Owners take this cover off a robot's dock by hand to change the dust bag. It also seals the bag chamber, which is under vacuum during emptying.

Measure x from the dock's middle, y from its back edge (front negative), z from the floor. The cover fills the tower's front from z=152 to 275 and wraps both corners to about y=−230. The tower's skin is 383.4 wide with its front at y=−267.7 at z=40, corners R34.7, leaning in 0.6° upward.

The chamber's face is at y=−254 at z=154, with the same lean. Its mouth spans x=−117 to 27, z=164 to 266, framed by foam 3 thick and 3.5 wide, which starts at the mouth's edge on both sides but 1.4 clear of it above and below. Four 8 × 3 magnets stand 0.5 proud of that face at x=−127 and 37, z=180 and 255. A finger can reach up behind the lower edge at x=105.

It is a visible face in a light colour. Yearly need: 60,000.

The panel must look like part of the tower, seal, and come off with one finger. I continue the tower's skin, 2.5 thick, round both corners, moulded in ABS and painted. The mould opens fore and aft, so rim, ribs and magnet seats all form without slides.

A rim 1.5 wide on the back presses the foam from 3 to 2.25, a quarter. Its edge leans 0.6° with the chamber's face, so the squeeze is even from top to bottom. The magnets then meet face to face and stop the panel. Vacuum presses it onto them, and onto the foam between, so they need only hold it between emptyings.

Magnets alone would let it slide. Six short ribs reach into the mouth, 4.4 at the bottom and 3.3 at the top, where its face leans back, with just under 0.2 of play, and their last 2.5 mm slope to guide the panel home. Four bosses carry magnets facing those in the chamber. With only a 6 core below the magnet, a boss 11.4 across would have walls 2.7 thick at the root, more than the 2.5 skin, and would leave four sink marks on the visible face. So the magnet's 8.1 bore runs on down to the skin, with a cross of ribs 1.2 thick in it for the magnet to stand on, and the boss is 11 across, which leaves a wall of 1.5. Nothing stands behind x=105, where the finger goes.

The part in build123d (millimetres):

```python
"""Front panel. Closes the bag chamber with the rim on its back; six ribs with sloping tips locate it in the chamber's mouth."""

import math
from build123d import *

DRAFT = 0.6  # upright walls lean by this much
WALL = 2.5
MAGNET_D, MAGNET_H = 8, 3
TOWER_X, TOWER_Y, TOWER_R = (-191.7, 191.7), (-267.7, 1.7), 34.7
PLINTH = 40
BAY_TOP = 152
PANEL_TOP = 275
SEAT = 298
BAND_TOP = 302
PANEL_Y = -231
CHAMBER_Y = (-254, -94)
CHAMBER_Z = (154, 282)
MOUTH_X = (-117, 27)
MOUTH_Z = (164, 266)
PANEL_MAGNETS = [(x, z) for x in (-127, 37) for z in (180, 255)]
ADD, CUT, KEEP, ASIDE = Mode.ADD, Mode.SUBTRACT, Mode.INTERSECT, Mode.PRIVATE
BOTTOM = (Align.CENTER, Align.CENTER, Align.MIN)
PLANES = {"x": Plane.YZ, "y": Plane.ZX, "z": Plane.XY}


def about(centre, half):
    return centre - half, centre + half


def grown(span, by):
    return span[0] - by, span[1] + by


def lean(height, draft=DRAFT):
    """What a drafted wall loses over that height."""
    return abs(height) * math.tan(math.radians(draft))


def outline(u, v, r, level=0, inset=0, plane=Plane.XY):
    """A rectangle over the spans u and v; r is one corner radius, or four, anticlockwise from the lowest u and v."""
    width, depth = u[1] - u[0] - 2 * inset, v[1] - v[0] - 2 * inset
    with BuildSketch(plane.offset(level)) as sketch:
        with Locations((sum(u) / 2, sum(v) / 2)):
            if isinstance(r, tuple) or not r:
                Rectangle(width, depth)
            else:
                RectangleRounded(width, depth, max(r - inset, 0.1))
        for corner, radius in zip(((u[0], v[0]), (u[1], v[0]), (u[1], v[1]), (u[0], v[1])), r if isinstance(r, tuple) else ()):
            if radius:
                fillet(sketch.vertices().sort_by_distance((*corner, 0))[0], radius - inset)
    return sketch.sketch


def block(x, y, z, r=0, draft=DRAFT, mode=ADD, along="z", copies=((0, 0, 0),)):
    """A pad or pocket. Along its axis it runs from the first value to the second, and narrows that way by the draft."""
    u, v, (start, end) = {"x": (y, z, x), "y": (z, x, y), "z": (x, y, z)}[along]
    ends = [outline(sorted(u), sorted(v), r, level, inset, PLANES[along]) for level, inset in ((start, 0), (end, lean(end - start, draft)))]
    solid = loft(ends, ruled=True, mode=ASIDE)
    return add([solid.moved(Location(shift)) for shift in copies], mode=mode)


def pins(places, d, span, draft=DRAFT, mode=ADD, along="z"):
    """Round posts or holes, d across at the first value of span and narrowing toward the second. Places leave out the axis's own coordinate."""
    radii = [d / 2, d / 2 - lean(span[1] - span[0], draft)][:: 1 if span[1] > span[0] else -1]
    with Locations(*[PLANES[along].location * Pos(*(place[::-1] if along == "y" else place), min(span)) for place in places]):
        height = abs(span[1] - span[0])
        return Cone(*radii, height, align=BOTTOM, mode=mode) if draft else Cylinder(d / 2, height, align=BOTTOM, mode=mode)


def tower_skin(wall=0):
    with BuildPart() as part:
        block(grown(TOWER_X, -wall), grown(TOWER_Y, -wall), (PLINTH, SEAT - wall if wall else BAND_TOP), TOWER_R - wall)
    return part.part


def tilted(y, z):
    """Where a wall that faces -y and stands at y on the chamber's rim has got to at that height."""
    return y + lean(z - CHAMBER_Z[0])


PANEL_SEAT, PANEL_REACH = CHAMBER_Y[0] - 2.25, CHAMBER_Y[0] + 4.5  # the rim squeezes the foam by a quarter

with BuildPart() as ribs:
    depth = (TOWER_Y[0], PANEL_REACH)
    block(about(0, 0.9), depth, about(0, 6), along="y", copies=[(x, 0, z) for x in grown(MOUTH_X, -25) for z in MOUTH_Z])
    block(about(0, 6), depth, about(sum(MOUTH_Z) / 2, 0.9), along="y", copies=[(x, 0, 0) for x in MOUTH_X])
    loft([outline(MOUTH_Z, MOUTH_X, 0, y, inset, Plane.ZX) for y, inset in ((TOWER_Y[0], 0), (PANEL_REACH - 2.5, 0.2), (PANEL_REACH, 2.2))], ruled=True, mode=KEEP)
    add(tower_skin(1), mode=KEEP)
with BuildPart() as back:
    block(grown(MOUTH_X, 2.8), (TOWER_Y[0], PANEL_SEAT + 2), grown(MOUTH_Z, 4.2), 6, along="y")
    block(grown(MOUTH_X, 1.3), (PANEL_SEAT + 2, TOWER_Y[0]), grown(MOUTH_Z, 2.7), 4.5, mode=CUT, along="y")
    add(tower_skin(1), mode=KEEP)
    with Locations(Location((0, PANEL_SEAT, CHAMBER_Z[0]), (-DRAFT, 0, 0))):
        Box(400, 20, 400, align=(Align.CENTER, Align.MIN, Align.CENTER), mode=CUT)
with BuildPart() as part:
    add(tower_skin())
    add(tower_skin(WALL), mode=CUT)
    block(about(0, 220), (PANEL_Y - 2, -280), (BAY_TOP + 0.1, PANEL_TOP - 0.3), mode=KEEP, along="y")
    add([back.part, ribs.part])
    for x, z in PANEL_MAGNETS:
        face, floor = tilted(CHAMBER_Y[0], z) - 0.5, TOWER_Y[0] + lean(z - PLINTH) + WALL
        pins([(x, z)], 11, (floor - 1, face), along="y")
        pins([(x, z)], MAGNET_D + 0.16, (face, floor), mode=CUT, along="y")  # down to the skin, so that the boss leaves no sink mark; 8.1 at the magnet's foot
        # a cross of ribs, on which the magnet stands
        block(about(x, 4.5), (floor - 1, face - MAGNET_H), about(z, 0.6), along="y")
        block(about(x, 0.6), (floor - 1, face - MAGNET_H), about(z, 4.5), along="y")

result = part.part
```
